The front bearing of a servo motor locates the shaft, and something must keep its outer ring in the front flange.
- Bearing 30 x 62 x 16 in a seat 15.85 mm deep; its width may be up to 0.12 mm under size.
- The flange's hub round the seat is 81 mm across, with three M4 threads on a 70 mm circle, at 90, 210 and 330°.
- Push of 300 N out of the seat.
- The bearing's inner ring, 40 mm across, and the shaft must turn freely.
- The motor's coils form a ring of 88 mm inside diameter round this place; keep 3 mm from them.
- Behind the bearing, 20 mm are free.
- 3,000 a year.

The bearing stands 0.15 mm proud of the hub. Even the narrowest one still stands out by 0.03 mm, so a flat plate screwed to the hub always presses on the ring and needs no step of its own.

A flat plate with round holes is quickest to cut by laser, and at 3,000 a year it needs no press tool. I take 3 mm S355, tumbled to remove burrs that could reach the bearing, and zinc plated.

The 54 mm bore laps the outer ring by 4 mm and stays 7 mm clear of the inner one. The outside matches the hub at 81 mm, which leaves 3.5 mm to the coils. Three 4.5 mm holes take the screws; the push loads each with 100 N, little for an M4.

The model, in CadQuery:

```python
"""Bearing retainer."""

import math
import cadquery as cq

CLEARANCE_HOLE = {3: 3.4, 4: 4.5, 6: 6.6}
RETAINER_CIRCLE, RETAINER_ANGLES = 70, (90, 210, 330)
RETAINER_D, RETAINER_BORE, RETAINER_T = 81, 54, 3


def polar(radius, angle):
    return radius * math.cos(math.radians(angle)), radius * math.sin(math.radians(angle))


def on_circle(diameter, angles):
    return [polar(diameter / 2, angle) for angle in angles]


result = (
    cq.Workplane("XY")
    .circle(RETAINER_D / 2)
    .circle(RETAINER_BORE / 2)
    .pushPoints(on_circle(RETAINER_CIRCLE, RETAINER_ANGLES))
    .circle(CLEARANCE_HOLE[4] / 2)
    .extrude(RETAINER_T)
)
```
